This part is the surface that a potted plant stands on, at the top of a small pedestal stand. Saucers measure up to 135 mm across.

Take the underside as zero height and the stand's axis as centre. The part sits on the end of a 40 x 40 mm square column. A 10 mm dowel on the axis rises 14 mm above the column's end and has to be held by your part.

A pot may press down with 50 N anywhere, including the edge, and the stand must not tip. It tips about eight lines: four are 72.5 mm from the axis and parallel to a side of the column, and four are 87.5 mm from it, square to the column's diagonals, where the foot's arms end. Count on 3.6 N of stand weight holding it down.

Water is spilt on it daily, so the upper face must wipe dry. Keep it under 250 g. Quantity: 2,000 a year, with stock cutters.

Tipping limits the outline. Parallel to the column's sides, the rim may lie at most 72.5 + 3.6 x 72.5 / 50 = 77.7 mm out; on the diagonals, about 93.8 mm. A 150 mm square would put its corners at 106 mm, so I cut an octagon 150 mm across flats. Its rim is 75 mm out, and a 135 mm saucer has 7.5 mm to spare all round.

It is one pine board, 20 mm thick, weighing about 186 g. Beech would come to about 260 g, over the limit. Bare pine soaks up water, so the upper face wipes dry only under the clear varnish that the whole stand gets after gluing.

The dowel hole is 10 mm in diameter and 14 mm deep, from below, so the upper face stays flat and closed. A flat bottom leaves 6 mm of wood over it; that is thin, but the dowel needs its 14 mm. The router cuts outline and hole in one set-up, underside up, which keeps the hole central.

The model, in CadQuery:

```python
"""Top."""

import math

import cadquery as cq

TOP_FLATS = 150
TOP_SIDES = 8
TOP_T = 20
WOOD_DOWEL_D = 10  # diameter of the dowel and of its hole
DOWEL_IN_TOP = 14  # to the floor of its hole

corner_r = TOP_FLATS / 2 / math.cos(math.pi / TOP_SIDES)
corners = [
    (
        corner_r * math.cos((2 * i + 1) * math.pi / TOP_SIDES),
        corner_r * math.sin((2 * i + 1) * math.pi / TOP_SIDES),
    )
    for i in range(TOP_SIDES)
]

top = cq.Workplane("XY").polyline(corners).close().extrude(TOP_T)

# flat-bottomed dowel hole in the underside
top = top.cut(cq.Workplane("XY").circle(WOOD_DOWEL_D / 2).extrude(DOWEL_IN_TOP))

result = top
```
